Please design the rear half of the band that wraps the deck of a mobile robot, between a scanner slot below and the tower's covers above. Heights are from the deck's underside, plan sizes from the robot's centre.

The deck is 428 by 568 mm, 6 thick, with corner radii of 44. The scanners look out below −4. The tower's covers begin at +41; there they are 440 wide, reach 288 behind the centre and have 50 mm corners. Side panels end 48.75 behind the centre, and the band takes over from them.

It carries two range sensors with slot-shaped bodies 42 by 17, facing rearwards, 126 to each side at +18.5. A floor sensor's 16 by 8 spigot enters from below, 274 behind the centre. They weigh 35 g together. Four ABS blocks, bonded inside the band's walls, stand on the deck and are screwed to it with M4: two on the rear wall, 60 to each side, and one on each side wall, 150 behind the centre. Trolleys will knock the band, and it is wiped with disinfectant. Yearly need: 200.

The band is a shallow tray with one open side, 44 mm deep, so 3 mm ABS thermoformed in a hollow tool suits it. The 3 mm is the sheet's, and the program draws it even. In the tool the sheet stretches to at least 1.34 times its area, so the band averages 2.2 mm at most and is thinnest at the lower edge's corners. Knock the first formed band there before more are made. The walls lean by 1.1 degrees to leave the tool, and the outer lower edge is rounded to 4 mm.

The tray's floor passes under the deck. It fills the height from −4 to −1, which keeps the scanners' view free and leaves 1 mm below the deck. The walls rise to +40, 1 mm short of the tower's covers. At the top the outline is 440 mm wide and reaches 290 behind the centre, so it stands less than 2 mm proud of the cover above.

The router trims the open side 49.5 mm from the centre. It also cuts the sensor openings: 42.5 by 17.5 mm in the rear wall, and 16.2 by 8.2 mm in the floor.

CAD program (CadQuery, mm):

```python
"""Rear band. Its rear faces -y; the robot's centre is at x = y = 0, and the deck's underside at z = 255."""

import math
import cadquery as cq

WALL, GAP = 3, 1
WIDTH, LENGTH, CORNER_R, EDGE_R = 440, 580, 50, 4
BAND_Z = 251
BAND_TOP = 295
DRAFT = 1.1  # the band leaves its mould by this angle
SEAM_Y = 49
SONAR_X = 126
SONAR_Z = 273.5
SONAR_BODY = (42, 17, 18)
BOND = 0.1
FLOOR_EYE_Y = 274
FLOOR_EYE_SPIGOT = (16, 8)


def tan(angle):
    return math.tan(math.radians(angle))


def band_body(inset=0, past=0):
    grow = past * tan(DRAFT) - inset
    outline = (
        cq.Sketch()
        .rect(WIDTH + 2 * grow, LENGTH + 2 * grow)
        .vertices()
        .fillet(CORNER_R + grow)
        .reset()
    )
    return (
        cq.Workplane("XY", origin=(0, 0, BAND_TOP + past))
        .placeSketch(outline)
        .extrude(-(BAND_TOP + past - BAND_Z - inset), taper=DRAFT)
        .faces("<Z")
        .edges()
        .fillet(max(EDGE_R - inset, WALL / 2))
    )


def rear_half():
    return (
        cq.Workplane("XZ", origin=(0, -(SEAM_Y + GAP / 2), 0))
        .rect(2 * WIDTH, 2 * WIDTH)
        .extrude(LENGTH)
    )


def sonar_openings():
    y = (BAND_TOP - SONAR_Z) * tan(DRAFT) - LENGTH / 2
    return (
        cq.Workplane("XZ", origin=(0, y, SONAR_Z))
        .pushPoints([(-SONAR_X, 0), (SONAR_X, 0)])
        .slot2D(SONAR_BODY[0] + GAP / 2, SONAR_BODY[1] + GAP / 2)
        .extrude(2 * WALL, both=True)
    )


def floor_eye_opening():
    return (
        cq.Workplane("XY", origin=(0, -FLOOR_EYE_Y, BAND_Z))
        .slot2D(*[size + 2 * BOND for size in FLOOR_EYE_SPIGOT])
        .extrude(2 * WALL, both=True)
    )


result = (
    band_body()
    .cut(band_body(WALL, WALL))
    .intersect(rear_half())
    .cut(sonar_openings())
    .cut(floor_eye_opening())
)
```
